Design the pusher that moves two opposite jaws of a tube chuck; it works greased in a barrel of 210 mm bore, and 120 are needed a year. Ahead of an air cylinder's 20 mm rod end, tapped M12, the jaws' 10 mm cross pins lie at 245 mm and radius 42 mm when shut, and at 295 mm and radius 92 mm once the rod has drawn back 50 mm; when shut, the jaw slides reach 64 mm from the axis and take the pusher in gaps 20 mm wide, which end 287 mm ahead, and the barrel ends 273 mm ahead, where open slots 40 mm wide lead on. It is pushed with 4,712 N (100 mm bore, 6 bar), pulled with nearly as much, and must straddle a second cylinder: with the rod out, a bridge 116 mm wide with a 22 mm centre hole begins 27 mm ahead, a bronze guide with edges 119.9 mm apart is met between 159 and 217 mm, and beyond it another pusher reaches 20 mm from the axis toward each jaw.

Pins and rod both travel 50 mm, so the two slots run at 45 degrees. They are 10.1 mm wide for the 10 mm pins. The fork is milled from tempered 42CrMo4 plate and nitrided, because pins, barrel and guide all rub on it.

- **Arms:** 19.6 mm thick for the 20 mm gaps. They lie 60 to 88 mm from the axis, so they pass the bridge with 2 mm to spare.
- **Pushing** spreads the arms. Their ends therefore widen to the barrel and slide on lands turned to 209.9 mm, with a flat between them that holds grease. The widening starts at 217 mm, so that with the jaws shut 24 mm of the lands is still in the barrel, and up to 2,356 N an arm presses there with under 20 MPa. If it started 20 mm farther from the rod, only about 4 mm would bear, at 115 MPa, too much for a greased slide.
- **Pulling** draws the arms inward, and their inner edges then run on the bronze guide.
- **Root:** a 13.5 mm screw hole would leave only 6.1 mm of the plate's thickness. A boss 48 mm wide and 40 mm thick leaves 26.5 mm. The root is 25 mm deep, 2 mm short of the bridge, whose hole takes the screw's head.

CAD program (build123d, mm):

```python
"""Long wedge fork."""

from build123d import *

CLEAR = {3: 3.4, 4: 4.5, 5: 5.5, 6: 6.6, 8: 9, 10: 11, 12: 13.5, 16: 17.5}  # ISO 273 medium
SINK = {5: 9.5, 6: 11, 8: 15, 10: 18, 12: 20}  # counterbores for ISO 4762
SLIDING = 0.1
PINION_SEAT = 35
WALL_X = (215, 415)
REAR_GEAR_X = WALL_X[1] + PINION_SEAT
REAR_GEAR_L = 50
BARREL_ID = 210
BRIDGE_X = 704
BRIDGE_T = 15
GRIP_L = 117
GRIP_NOSE = 10
GRIP_STROKE = 50
GRIP_X = (REAR_GEAR_X + REAR_GEAR_L, BRIDGE_X + BRIDGE_T)
JAW_OPEN = 22.5
FORK_X = [x + GRIP_L + GRIP_NOSE + GRIP_STROKE - JAW_OPEN for x in GRIP_X]
WEDGE_T = 19.6
WEDGE_BASE = (25, 32)
WEDGE_R = (31, 104.7)
WEDGE_BACK = 88
WEDGE_CORNER = 6
WEDGE_LANDS = BARREL_ID - SLIDING
WEDGE_BOSS, WEDGE_BLEND = (48, 40), 3  # the forks are thicker round the rod's screw: wide, thick
WEDGE_ARM = 60
JAW_PIN_X, JAW_PIN_R, JAW_PIN_D = 922, 42, 10
Y = Vector(0, 1, 0)
Z = Vector(0, 0, 1)
CUT, KEEP = Mode.SUBTRACT, Mode.INTERSECT
HERE = [Location()]


def both(size):
    """The two ends of a size that lies about zero."""
    return (-size / 2, size / 2)


def raised(places, height):
    return [place * Pos(0, 0, height) for place in places]


def rod(d, start, end, places=HERE, mode=Mode.ADD):
    with Locations(*raised(places, (start + end) / 2)):
        Cylinder(d / 2, abs(end - start), mode=mode)


def bore(d, start, end, places=HERE):
    rod(d, start, end, places, CUT)


def clear(places, d, grip, sink=0):
    """Clearance holes above a face, with counterbores above the grip."""
    bore(CLEAR[d], 0, grip, places)
    if sink:
        bore(SINK[d], grip, grip + sink, places)


def outline(points, radius=0):
    with BuildSketch() as sketch:
        with BuildLine():
            Polyline(*points, close=True)
        make_face()
        if radius:
            fillet(sketch.vertices(), radius)
    return sketch.sketch


def blended(sketch, radius):
    """The sketch with its inside corners rounded."""
    return Face(sketch.face().outer_wire().offset_2d(radius).offset_2d(-radius))


def slot(a, b, width):
    with BuildSketch() as sketch:
        SlotCenterPoint((Vector(a) + Vector(b)) / 2, b, width)
    return sketch.sketch


def along_y(section, start, end, mode=Mode.ADD):
    """A section in x and z, drawn along y."""
    extrude(Plane.XZ.offset(-start) * section, end - start, dir=Y, mode=mode)


def along_z(section, start, end, mode=Mode.ADD):
    extrude(Plane.XY.offset(start) * section, end - start, dir=Z, mode=mode)


def wedge_fork(shut, outside, inside):
    """Pushed forward, its two slots draw a pair of jaws together; the barrel keeps its arms from spreading. shut: height of the jaws' pins when they are shut."""
    far, tip, base = WEDGE_R[1], shut + GRIP_STROKE + 12, inside[-1][1]
    half = [*outside, (far, tip), (far - 19, tip), *inside]
    with BuildPart() as fork:
        along_y(outline(half + [(-r, z) for r, z in half[::-1]], WEDGE_CORNER), *both(WEDGE_T))
        with BuildSketch(mode=Mode.PRIVATE) as boss:
            Rectangle(*WEDGE_BOSS)
            Rectangle(WEDGE_BOSS[0] + 2 * WEDGE_BLEND + 1, WEDGE_T)
        along_z(blended(boss.sketch, WEDGE_BLEND), 0, base)
        rod(WEDGE_LANDS, 0, tip, mode=KEEP)
        for side in (-1, 1):
            ends = [(side * (JAW_PIN_R + s), shut + s) for s in (-0.5, GRIP_STROKE + 0.5)]
            along_y(slot(*ends, JAW_PIN_D + 0.1), *both(WEDGE_T), CUT)
        clear(HERE, 12, base)
    return fork.part


(near, far), shut = WEDGE_R, JAW_PIN_X - FORK_X[0] - JAW_OPEN
neck = shut - 8
outside = [(WEDGE_BACK, 0), (WEDGE_BACK, neck - 20), (far, neck + 10)]  # with the jaws shut, 24 of the lands still bears in the barrel

result = wedge_fork(shut, outside, [(near, shut + 7), (near, neck), (WEDGE_ARM, neck - 16), (WEDGE_ARM, WEDGE_BASE[0])])
```
